- Needed: 1,200 a year, six per walking robot.
- Job: side wall of a hip block. It joins the servo that swings the leg to the servo that lifts it.
- Datum: x outward from the vertical swing axis, z up from the top deck's upper face, mm.
- Lift servo: case 20 × 40, upright, centred at (32, −31), passing through the wall. Its tabs lie on the inner face, with four Ø4.2 holes on 10 × 48 and 1.5 thick gussets reaching z ±23 from the centre.
- Two brackets of the swing servo on the inner face, Ø4 rivets: x −34, z −27.4 and −19.4; x 14, z −33.1 and −25.1. They bring up to 49 N up and 67 N down.
- A pivot plate bears on the inner face at x −25 to 5, z −10.6 to −8.6.
- Four cross bars, 4-40 screws: (−35.5, −11.5), (17.5, −6), (17.5, −52), (46, −52).
- Inward of the axis: decks at z −3.2 and −54; posts 4.8 across flats, centred 51.3 from the axis; at the two rear legs also a circuit board's corner, 46.4 from the axis at z −41.3 to −39.7.

All the joints lie in one plane, so this is a flat panel, laser-cut from 3.175 mm polycarbonate. It is tough enough for rivets close to an edge.

The outer part frames the lift servo. Its window is 20.6 × 40.6 mm, with a 3.2 mm wide slot running on at both ends so that the gussets pass and the tabs lie flat. At least 4.9 mm of sheet remains between the servo's rivet holes and the top edge.

Inward, a tail runs to x −40 between z −7 and −49, clear of both decks, of the posts and of the circuit board as the hip swings. Two triangular openings lighten it and leave a diagonal about 7 mm wide between the two brackets, which pull in opposite directions.

The openings stop at z −13, so the strip above them is solid where the pivot plate bears. Rivet holes are 4.2 mm and screw holes 3.1 mm.

The part in CadQuery (millimetres):

```python
"""Hip main panel, drawn flat: y here is the brief's z, and the sheet's thickness runs along z."""

import cadquery as cq

INCH = 25.4
SHEET = INCH / 8  # polycarbonate
SCREW_HOLE = 3.1
RIVET_HOLE = 4.2
SERVO_L = 40
SERVO_W = 20
SERVO_MID = 10  # from the shaft to the middle of the case
TAB_UNDER = 26.5
TAB_T = 2.5
TAB_TOP = TAB_UNDER + TAB_T
MOUNT_L, MOUNT_W = 48, 10  # standard servo mounting holes
WINDOW_PLAY, NOTCH_W = 0.6, 3.2
HORN_FACE = 42.6
DECK_GAP = 2 * INCH
LOWER_DECK_TOP = -SHEET - DECK_GAP
COXA = 32
LIFT_DROP = 21
BARS = [(-35.5, -11.5), (17.5, -6), (17.5, -52), (46, -52)]
LIFT_FRAME = [(8, -7), (15, 0), (41, 0), (47.5, -7), (47.5, -42), (50.5, -47), (50.5, -54), (40, -60.5), (15, -60.5)]
MAIN_TAIL = [(8, -49), (-40, -49), (-40, -7)]
MAIN_TRUSS = [[(-21, -13), (7, -13), (7, -37)], [(-27, -17), (3, -43), (-27, -43)]]
SWING_BASE_Z = LOWER_DECK_TOP + HORN_FACE
BRACKET_HOLES = (10.5, 18.5)
INNER_BRACKET, OUTER_BRACKET = (-SERVO_MID - MOUNT_L / 2, SWING_BASE_Z - TAB_UNDER), (-SERVO_MID + MOUNT_L / 2, SWING_BASE_Z - TAB_TOP - SHEET)
BRACKETS = (INNER_BRACKET, OUTER_BRACKET)


def rounded_outline(points, radius):
    return cq.Workplane("XY").polyline(points).close().extrude(SHEET).edges("|Z").fillet(radius)


def pegs(points, diameter):
    return cq.Workplane("XY").pushPoints(points).circle(diameter / 2).extrude(SHEET)


def servo_mount():
    """Takes a standard servo lengthwise along y; the notches pass its gussets."""
    window = cq.Workplane("XY").rect(SERVO_W + WINDOW_PLAY, SERVO_L + WINDOW_PLAY).extrude(SHEET)
    notches = cq.Workplane("XY").slot2D(SERVO_L + WINDOW_PLAY + 2 * NOTCH_W, NOTCH_W, 90).extrude(SHEET)
    rivets = cq.Workplane("XY").rarray(MOUNT_W, MOUNT_L, 2, 2).circle(RIVET_HOLE / 2).extrude(SHEET)
    return window.union(notches).union(rivets)


def hip_panel(tail, truss):
    panel = rounded_outline(LIFT_FRAME + tail, 3)
    for corners in truss:
        panel = panel.cut(rounded_outline(corners, 1.6))
    return panel.cut(pegs(BARS, SCREW_HOLE))


result = (
    hip_panel(MAIN_TAIL, MAIN_TRUSS)
    .cut(servo_mount().translate((COXA, -LIFT_DROP - SERVO_MID, 0)))
    .cut(pegs([(x, foot + z) for x, foot in BRACKETS for z in BRACKET_HOLES], RIVET_HOLE))
)
```
